An air piston drives this part to push six locking rollers outward and clamp a robot's tool. Heights are from its rear face, which sits on the piston's 45 mm rod end, with an M10 thread in the centre.
- It slides in a hexagonal steel cavity, 80 mm across flats with 8 mm corner radii, which also has to guide it.
- Rollers: 16 mm across, one at each flat. Locked, their centres are at height 10 and radius 47.4.
- With the cam 13 mm back, they must be free to come in to radius 43.6.
- 3 mm of forward travel is spare, for wear and tolerances.
- Push: 3.7 to 5.3 kN. The clamp must reach 10.4 kN at the low end, through 45° seats, at friction 0.1.
- If the air fails only a 0.2 kN spring is left, while the rollers press inward with up to 23 kN. The lock must not open.
- 300 a year.

One slope can't do all of this, so each side has several. From the front, a short 45° edge and a 20° slope throw the rollers out quickly. A 2.5 mm straight land follows, then 6 mm of wedge at 8°.

The wedge turns 3.7 kN into 3.7 / tan 13.7° = 15 kN outward, which the 45° seats make 11.6 kN of clamp. Its length covers the 3 mm of spare travel. With thin grease, 23 kN on an 8° slope can still push back with about 2 kN, far above the spring. The cam then retreats about 2 mm until the rollers sit on the straight land, where inward force can't move it.

The 5.5 mm base is 79.9 mm across flats and runs in the cavity, so side load doesn't reach the rod.

It is milled from 440C, hardened and ground. The slopes are flat under the rollers and open to a grinding wheel. A countersunk M10 screw holds it from the front.

CAD program (CadQuery, mm):

```python
"""Cam."""

import math

import cadquery as cq

PLAY = 0.05
CAVITY_AF = 80
CAM_AF = CAVITY_AF - 2 * PLAY
CAM_R = 10
CAM_BASE = 5.5
CAM_WEDGE, CAM_LAND, CAM_NOSE, CAM_EDGE = 6, 2.5, 3.2, 0.8  # no load can drive the straight land back when the air fails
LOCK_ANGLE, THROW_ANGLE = 8, 20  # the wedge clamps from 0.29 tight to 0.42 loose
CAM_RAMPS = (CAM_WEDGE, LOCK_ANGLE), (CAM_LAND, 0), (CAM_NOSE, THROW_ANGLE), (CAM_EDGE, 45)
CAM_SCREW_HEAD, CAM_HOLE = 22.4, 10.5


part = (
    cq.Workplane("XY")
    .polygon(6, CAM_AF / math.cos(math.pi / 6))
    .extrude(CAM_BASE)
    .edges("|Z")
    .fillet(CAM_R)
)
for rise, angle in CAM_RAMPS:
    part = part.faces(">Z").wires().toPending().extrude(rise, taper=angle)

result = part.faces(">Z").workplane(origin=(0, 0, 0)).cskHole(CAM_HOLE, CAM_SCREW_HEAD, 90)
```
